Each wheel of a small skating toy needs an axle. Zero is the wheel's mid-plane.

The axle turns in plain plastic holes of 2.15 mm on both sides. One housing wall starts at -7.6 mm, the other at 11; both holes are open to 14. A plastic gear with a 1.94 mm bore occupies 7 to 10.85 mm and must stay fixed on the axle. The wheel's hub has a 2.65 mm bore from -1.85 to 7 and can slip round on the axle when a child pushes the toy.

A coil spring, 4 mm outside and 3 inside, presses the hub against the gear with 7 N. Fitted, it is 5 mm long, and the axle has to take its other end. Spring, hub and gear are all threaded on from the gear's side. Weight on a wheel is at most 4 N. We need 800,000 a year; indoor dust, some damp.

The spring tries to push the gear off the axle, so the axle must hold both ends of that 7 N. At 800,000 a year I head it from soft steel wire, which forms the steps without cutting, and nickel plate it against damp.

A collar, 4.4 mm across and 0.6 thick, backs the 4 mm spring. Its spring face is at -6.85 mm, exactly 5 mm from the hub, and its back stands 0.15 mm off the housing. From there to 7 mm the axle is 2.5 mm thick: the hub turns on it with 0.15 mm of play, and the spring passes over it.

At 7 mm it steps down to 2 mm. That shoulder stops the gear, and a knurl from 7.4 to 10.4 mm grips its 1.94 mm bore. Both ends are 2 mm journals with 0.25 mm chamfers. The axle is 26 mm long, so it reaches 2 mm into the bearing beyond the gear and over 5 mm into the other.

The model, in FreeCAD:

```python
"""Axle. The collar seats the spring and the shoulder stops the gear; knurled under the gear, and drawn smooth"""

import FreeCAD as App
import Part
from FreeCAD import Vector

SHAFT = 2
WHEEL_W = 14
AXLE_L = 26
AXLE_D, AXLE_COLLAR, COLLAR_AT = 2.5, (4.4, 0.6), -7.45  # under the wheel, which turns on it when its clutch slips
tip = 0.25

WHEEL_SPRING_AT = COLLAR_AT + AXLE_COLLAR[1]

# the pin, with both ends chamfered
shaft = Part.makeCylinder(SHAFT / 2, AXLE_L, Vector(0, 0, -AXLE_L / 2))
shaft = shaft.makeChamfer(tip, [e for e in shaft.Edges if isinstance(e.Curve, Part.Circle)])

collar = Part.makeCylinder(AXLE_COLLAR[0] / 2, AXLE_COLLAR[1], Vector(0, 0, COLLAR_AT))
seat = Part.makeCylinder(AXLE_D / 2, WHEEL_W / 2 - WHEEL_SPRING_AT, Vector(0, 0, WHEEL_SPRING_AT))

axle = shaft.multiFuse([collar, seat]).removeSplitter()

result = axle
Part.show(result)
```
